- Holds the inner ring of a crossed roller bearing (70 x 86 x 8 mm) on the output hub of an orthosis joint, and turns with it.
- Datum: the joint's axis, and the face of the output arm that presses on this part (z = 0).
- The bearing's inner ring presents its face at z = 3.5 mm; it reaches from 70 to 77.8 mm across.
- The hub's own face lies at z = 3.7 mm, and its pilot, 43.97 mm across, passes through.
- Six M4 screws, evenly spaced on a 62 mm circle, pull the arm toward the hub. Two 4 mm dowels on the same circle, midway between screws and opposite each other, carry the torque of up to 60 N m.
- A fixed ring of 81 mm bore surrounds this part.
- Dry side of a sealed bearing, indoors.
- 6 needed a year.

The screws must squeeze the bearing and not the hub. The part is therefore a flat ring 3.5 mm thick. It meets the bearing while a gap of 0.2 mm to the hub is still open, so the screw force goes into the bearing's ring first. The screws stand some 4 mm inside the bearing's seat, so firm tightening dishes arm and ring a little, and the edge of the bore can touch the hub. Even then about two thirds of the force or more stays on the bearing.

An outside diameter of 75 mm laps that ring by 2.5 mm all round and clears the fixed ring outside by 3 mm. The bore of 44 mm centres on the hub's pilot.

The dowels carry the torque, so this ring takes only compression and that slight dishing. The gap limits its tilt to 0.2 mm in 13 mm, which bends the edge of the bore to about 90 MPa. 6061-T6 yields at about 275 MPa, so it is enough. It is turned from thick tube, which wastes less than bar with a bore this large. It is parted off, faced in soft jaws so that both faces run parallel, and drilled on the mill. Eight 4.5 mm holes pass screws and dowels freely. Four 10 mm holes between them take out spare metal. The bore and the outside have 0.5 mm chamfers.

The model, in CadQuery:

```python
"""Inner clamp ring. The output arm's face, z = 0 in the brief, lies at z = 5 here."""

import math
import cadquery as cq

LEAD_IN = 0.5
CLEAR = {2.5: 2.9, 3: 3.4, 4: 4.5, 5: 5.5}
ARM_T = 5
MAIN_BORE = 70
MAIN_Z = 8.5
MAIN_LAP = 5
PILOT_D = 44
HUB_PCD = 62


def polar(r, angle):
    """A point of a joint's face; the angle runs from straight down toward the front."""
    return r * math.sin(math.radians(angle)), -r * math.cos(math.radians(angle))


def circle_of(pcd, count, start=0):
    return [polar(pcd / 2, start + k * 360 / count) for k in range(count)]


HUB_SCREWS = circle_of(HUB_PCD, 6)
HUB_DOWELS = circle_of(HUB_PCD, 2, 90)

ring = (
    cq.Workplane("XY", origin=(0, 0, ARM_T))
    .circle((MAIN_BORE + MAIN_LAP) / 2)
    .circle(PILOT_D / 2)
    .extrude(MAIN_Z - ARM_T)
    .edges("%CIRCLE")
    .chamfer(LEAD_IN)
    .faces(">Z")
    .workplane(origin=(0, 0, MAIN_Z))
    .pushPoints(HUB_SCREWS + HUB_DOWELS)
    .hole(CLEAR[4])
    .faces(">Z")
    .workplane(origin=(0, 0, MAIN_Z))
    .pushPoints([polar(29, angle) for angle in (30, 150, 210, 330)])
    .hole(10)
)

result = ring
```
